This cover closes the rear of a hosed-down servo motor, 60 mm square, over an encoder board whose parts reach 17 mm behind the motor's end face. It fits a 51.8 mm spigot, 4.5 mm long, with a 1.5 mm O-ring, takes four M2.5 screws at (27, 17) mm from the axis by quarter turns, clears M3 heads, 5.5 mm wide and 3 high, at (17, 27), holds a steel cup, 47.5 mm across with 2.2 mm holes 12 mm either side of the axis, and may end 20 mm behind the face. On top a 5.9 mm cable leaves 34.5 mm above the axis and 9.2 mm behind the face, leaning 15° forward, through a rubber bush 9.9 mm across and 3.9 long under a 24 x 12 mm clamp with two M2.5 screws 18 mm apart; 20,000 a year, at about 80 °C.

Bore, lip and cable exit in one watertight piece call for a moulding, here in PA6-GF30. It is 20 mm long with a 2 mm end wall, which leaves 18 mm inside for the board's parts and the cup.

The 52.1 mm bore has only 0.6° of draft, so the O-ring's squeeze hardly changes along it, and a lead-in guides the ring. Scoops at the corners bring the M2.5 heads down to a lip 3.5 mm thick. Notches in that lip clear the M3 heads.

The cable block leans with the cable. A small hole is moulded for the cable, and the slanted holes are then drilled: a 9.6 mm seat, 3.5 mm deep, squeezes the bush by 0.4 mm in length, and two 3.2 mm holes take threaded inserts, since plastic threads would wear each time the clamp comes off.

Blind hollows thin the corners, side walls and block against sink marks. Two 2 mm studs place the cup.

The model, in build123d:

```python
"""Encoder cover. Its origin is on the motor's axis at the end face, with z toward the rear and y up.

Stations (_Y and BLOCK_FOOT) count back from the motor's mounting face, 57 mm ahead of the end face; BLOCK_Z counts up from the motor's underside.
"""

import math
from build123d import *

FRAME = 60
AXIS_Z = FRAME / 2
LOBE_R = 3  # the two lobes at each corner, round the screws
RELIEF = 20  # from the axis to the flanks of a corner relief
RELIEF_R = 5
SCREW_FAR, SCREW_NEAR = AXIS_Z - LOBE_R, RELIEF - LOBE_R
M25_CLEAR = 2.9
LEAD_IN = 0.5
MOULD_DRAFT = 1
CAST_R = 0.8
SHUT_DRAFT = 3  # of a notch's edges, where the mould's halves shut on each other
FLANGE_T = 8
PILOT_CHAMFER = 0.3
HOUSING_Y, HOUSING_L = FLANGE_T, 45
SHIELD_Y, SHIELD_T = HOUSING_Y + HOUSING_L, 4
COVER_Y = SHIELD_Y + SHIELD_T
STUD_D, STUD_H, STUD_PITCH = 2, 1.2, 24
COVER_L, COVER_LIP, COVER_WALL = 20, 3.5, 2
COVER_BORE, COVER_BORE_DRAFT = 52.1, 0.6
SCOOP_R, SCREW_ROOM_R = 4.5, 3.9
LOBE_CORE_D, LOBE_CORE_AT = 4.4, (15.8, 25.7)
WALL_CORE_D, WALL_CORE_AT = 2.5, (10.1, 27)
BLOCK_W, BLOCK_L, BLOCK_FOOT, BLOCK_TILT = 24, 12, 74.5, 15
BLOCK_Y, BLOCK_Z = 66.2, 64.5  # where the cable leaves the block's face
CLAMP_PITCH = 18
BUSH_D = 9.6
BUSH_L = 3.9
BUSH_SQUEEZE = 0.4
BLOCK_HOLE, BLOCK_DEEP = 7.2, 11
BLOCK_CORE_D, BLOCK_CORE_X, BLOCK_CORE_Y, BLOCK_CORE_FLOOR = 1.8, 6.2, 62.6, 27.8
BLOCK_POCKET_W, BLOCK_POCKET_H, BLOCK_POCKET_AT, BLOCK_POCKET_Y = 4.6, 3.2, (8, 32), 70.3
INSERT_BORE = 3.2
INSERT_HOLE = 5


def tan(degrees):
    return math.tan(math.radians(degrees))


def turned(point, degrees):
    c, s = math.cos(math.radians(degrees)), math.sin(math.radians(degrees))
    return point[0] * c - point[1] * s, point[0] * s + point[1] * c


def around(point, count, first=0):
    return [turned(point, first + k * 360 / count) for k in range(count)]


COVER_SCREWS = around((SCREW_FAR, SCREW_NEAR), 4)
CLAMP_SCREWS = [(-CLAMP_PITCH / 2, 0), (CLAMP_PITCH / 2, 0)]
STUDS = [(-STUD_PITCH / 2, 0), (STUD_PITCH / 2, 0)]
ON_BASE = (Align.CENTER, Align.CENTER, Align.MIN)
BLOCK_FACE = Plane((0, BLOCK_Z - AXIS_Z, BLOCK_Y - COVER_Y), x_dir=(-1, 0, 0), z_dir=(0, 1, -tan(BLOCK_TILT)))


def outline(points, plane=Plane.XZ):
    """A closed polygon; on the XZ plane, the half section (r, z) of a round piece."""
    with BuildSketch(plane) as sketch:
        with BuildLine():
            Polyline(*points, close=True)
        make_face()
    return sketch.sketch


def body_profile(z=0):
    """The square with four corner reliefs that housing, shield and cover share."""
    corner = [(AXIS_Z, RELIEF), (RELIEF, RELIEF), (RELIEF, AXIS_Z)]
    with BuildSketch(Plane.XY.offset(z)) as profile:
        Polygon(*[turned(p, 90 * k) for k in range(4) for p in corner], align=None)
        fillet(profile.vertices().filter_by(lambda v: max(abs(v.X), abs(v.Y)) < RELIEF + 1), RELIEF_R)
        fillet(profile.vertices().filter_by(lambda v: max(abs(v.X), abs(v.Y)) > AXIS_Z - 1), LOBE_R)
    return profile.sketch


def corner_room(centre, radius, z):
    """Room round four screws, open toward the corners."""
    reach = FRAME / 2
    with BuildSketch(Plane.XY.offset(z)) as room:
        with PolarLocations(0, 4), Locations((centre[0] - radius + reach / 2, centre[1] - radius + reach / 2)):
            RectangleRounded(reach, reach, radius)
    return room.sketch


def cover_room():
    """The cover's bore, with a lead-in for the O-ring"""
    r, deep = COVER_BORE / 2, COVER_L - COVER_WALL
    with BuildPart() as room:
        revolve(outline([(0, 0), (r + LEAD_IN, 0), (r, 2 * LEAD_IN), (r - deep * tan(COVER_BORE_DRAFT), deep), (0, deep)]), Axis.Z)
        fillet(room.edges().filter_by(GeomType.CIRCLE).sort_by(Axis.Z)[-1], 1)
    return room.part


def block_cores():
    """Upright hollows in the cable block: one under the bush, and two blind ones that the clamp hides"""
    seat = BLOCK_FACE.from_local_coords((0, 0, BUSH_SQUEEZE - BUSH_L))
    with BuildPart() as cores:
        with BuildSketch(Plane.XZ.offset(-seat.Y)), Locations((0, seat.Z)):
            Circle(BLOCK_HOLE / 2 - PILOT_CHAMFER)
        middle = cores.pending_faces[0]
        extrude(amount=-BLOCK_L / 2, taper=-MOULD_DRAFT)
        extrude(middle, amount=BLOCK_L / 2, taper=MOULD_DRAFT)
        with BuildSketch(Plane.XZ.offset(-BLOCK_CORE_FLOOR)):
            with Locations(*[(x, BLOCK_CORE_Y - COVER_Y) for x in (-BLOCK_CORE_X, BLOCK_CORE_X)]):
                Circle(BLOCK_CORE_D / 2 - 0.1)
        extrude(amount=-BLOCK_L, taper=-MOULD_DRAFT)
    return cores.part


def wall_cores():
    """Blind hollows from the cover's lip, in its four lobes and where its wall is thickest"""
    x, y = WALL_CORE_AT
    with BuildPart() as cores:
        with BuildSketch(Plane.XY.offset(COVER_LIP)), Locations(*around(LOBE_CORE_AT, 4)):
            Circle(LOBE_CORE_D / 2)
        extrude(amount=COVER_L - COVER_WALL - COVER_LIP, taper=MOULD_DRAFT)
        with BuildSketch(), Locations(*around((x, y), 4), *around((-x, y), 4)):
            Circle(WALL_CORE_D / 2)
        extrude(amount=COVER_L - COVER_WALL, taper=COVER_BORE_DRAFT)
    return cores.part


def cover_moulding():
    """The cover before its cable block is drilled."""
    hollows = [cover_room(), block_cores(), wall_cores()]
    rear_edge = BLOCK_FACE.from_local_coords((0, BLOCK_L / 2, 0))
    front_edge_y = BLOCK_FACE.origin.Y - (BLOCK_FACE.origin.Z - COVER_LIP) * tan(BLOCK_TILT)
    sunk, foot = AXIS_Z - 1, BLOCK_FOOT - COVER_Y
    with BuildPart() as block:
        extrude(outline([(sunk, COVER_LIP), (front_edge_y, COVER_LIP), (rear_edge.Y, rear_edge.Z), (sunk, foot)], Plane.YZ), BLOCK_W / 2, both=True)
        with BuildSketch(Plane.XY.offset(COVER_LIP)):
            Rectangle(BLOCK_W, 2 * FRAME)
        extrude(amount=COVER_L, taper=MOULD_DRAFT, mode=Mode.INTERSECT)
    with BuildPart() as cover:
        extrude(body_profile(), COVER_L, taper=MOULD_DRAFT)
        # scoops down to the lip for its own screws, and room under it for the heads of the shield's screws
        extrude(corner_room((SCREW_FAR, SCREW_NEAR), SCOOP_R, COVER_LIP), COVER_L, taper=-MOULD_DRAFT, mode=Mode.SUBTRACT)
        extrude(corner_room((SCREW_NEAR, SCREW_FAR), SCREW_ROOM_R, COVER_LIP), -COVER_LIP, taper=-SHUT_DRAFT, mode=Mode.SUBTRACT)
        add(block.part)
        with BuildSketch(Plane.XY.offset(BLOCK_POCKET_Y - COVER_Y)):  # pockets that thin the block from behind
            with Locations(BLOCK_POCKET_AT):
                RectangleRounded(BLOCK_POCKET_W, BLOCK_POCKET_H, CAST_R)
            mirror(about=Plane.YZ)
        extrude(amount=COVER_Y + COVER_L - BLOCK_POCKET_Y, taper=-MOULD_DRAFT, mode=Mode.SUBTRACT)
        for hollow in hollows:
            add(hollow, mode=Mode.SUBTRACT)
        with Locations(*COVER_SCREWS):
            Cylinder(M25_CLEAR / 2, COVER_LIP, align=ON_BASE, mode=Mode.SUBTRACT)
        with Locations(*[(x, y, COVER_L - COVER_WALL - STUD_H) for x, y in STUDS]):  # studs for the steel cup
            Cylinder(STUD_D / 2, STUD_H, align=ON_BASE)
    return cover.part


moulding = cover_moulding()
with BuildPart() as cover:
    add(moulding)
    with Locations(BLOCK_FACE):  # seat of the cable bush, cable hole and the inserts' holes
        CounterBoreHole(BLOCK_HOLE / 2, BUSH_D / 2, BUSH_L - BUSH_SQUEEZE, BLOCK_DEEP)
        with Locations(*CLAMP_SCREWS):
            Hole(INSERT_BORE / 2, INSERT_HOLE)

result = cover.part
```
